Small rope sheave for a hand-guided lifting arm: five per machine, 750 a year. It leads a 3 mm, 7 x 19 wire rope round turns of up to 135 degrees. Rope pull peaks at 840 N, so the sheave's bearing sees up to 1.55 kN.

It runs on one sealed 6000 ball bearing (10 x 26 x 8 mm), centred on the rope's plane. Collars 14 mm across hold the inner ring on both sides, between two walls 14 mm apart, or 14.5 mm at the fifth sheave. Four of the sheaves work in pairs with axes 67 mm apart in the same plane. Over the fifth, a flat keeper lies 34 mm from the axis and must stop a slack rope from jumping out. For rope life we want at least 20 rope diameters at the pitch circle. Expect sack dust.

Twenty rope diameters make the pitch circle 60 mm. The groove is 4.5 mm deep, which puts the rim at 66 mm. That leaves 1 mm between the rims of a pair, and 1 mm under the keeper, too little for a 3 mm rope to escape.

The groove's bottom has a 1.7 mm radius, slightly more than the rope's 1.5 mm, so the rope is supported without being pinched. The flanks open at 22 degrees to each side for a rope that arrives a little askew.

The wheel is 12 mm wide and clears both walls by at least 1 mm. The bearing is pressed in against a 2 mm shoulder that touches only the outer ring and stays clear of the 14 mm collar.

I turn it from C45, which resists wear by the wires better than aluminium, and zinc-plate it. Groove and bearing seat are cut in one chucking, so they run true to each other.

The model, in build123d:

```python
"""Guide sheave."""

import math
from build123d import *

Z = Vector(0, 0, 1)
ON_BASE = (Align.CENTER, Align.CENTER, Align.MIN)
BALL_PRESS = 0.012
ROPE_D, GROOVE_R, GROOVE_DEPTH, GROOVE_FLANK = 3, 1.7, 4.5, 22
GUIDE_PITCH_D = 60
GUIDE_SHEAVE_W = 12
GUIDE_BEARING = (10, 26, 8, 15.1)
CIRCLIP_GROOVE_D, CIRCLIP_GROOVE_W = 37, 1.6  # DIN 472


def polar(radius, degrees):
    return radius * math.cos(math.radians(degrees)), radius * math.sin(math.radians(degrees))


def facing(at, z_dir, x_dir=None):
    return Location(Plane(origin=at, z_dir=z_dir, x_dir=x_dir))


def boss(d, at, along, length, mode=Mode.ADD):
    with Locations(facing(at, along)):
        Cylinder(d / 2, length, align=ON_BASE, mode=mode)


def drill(d, at, along, depth):
    boss(d, at, along, depth, Mode.SUBTRACT)


def spin(*outline, mode=Mode.ADD):
    """Revolves a half section of (radius, z) corners about z."""
    with BuildSketch(Plane.XZ) as half:
        with BuildLine():
            Polyline(*outline, close=True)
        make_face()
    revolve(half.sketch, Axis.Z, mode=mode)


pitch_d = GUIDE_PITCH_D
width = GUIDE_SHEAVE_W
bearing = GUIDE_BEARING
circlip = False

root = (pitch_d - ROPE_D) / 2
rim, seat, half = root + GROOVE_DEPTH, (bearing[1] - BALL_PRESS) / 2, width / 2
across, back = polar(GROOVE_R, GROOVE_FLANK)
flank = root + GROOVE_R - back
mouth = across + (rim - flank) * math.tan(math.radians(GROOVE_FLANK))
with BuildPart() as wheel:
    spin((seat - 2, -half), (rim - 0.5, -half), (rim, 0.5 - half), (rim, half - 0.5), (rim - 0.5, half), (seat + 0.5, half), (seat, half - 0.5),
         (seat, -bearing[2] / 2), (seat - 2, -bearing[2] / 2))
    with BuildSketch(Plane.XZ):
        with BuildLine():
            ThreePointArc((flank, -across), (root, 0), (flank, across))
            Polyline((flank, across), (rim, mouth), (rim, -mouth), (flank, -across))
        make_face()
    revolve(axis=Axis.Z, mode=Mode.SUBTRACT)
    if circlip:
        drill(CIRCLIP_GROOVE_D, (0, 0, bearing[2] / 2), Z, CIRCLIP_GROOVE_W)

result = wheel.part
```
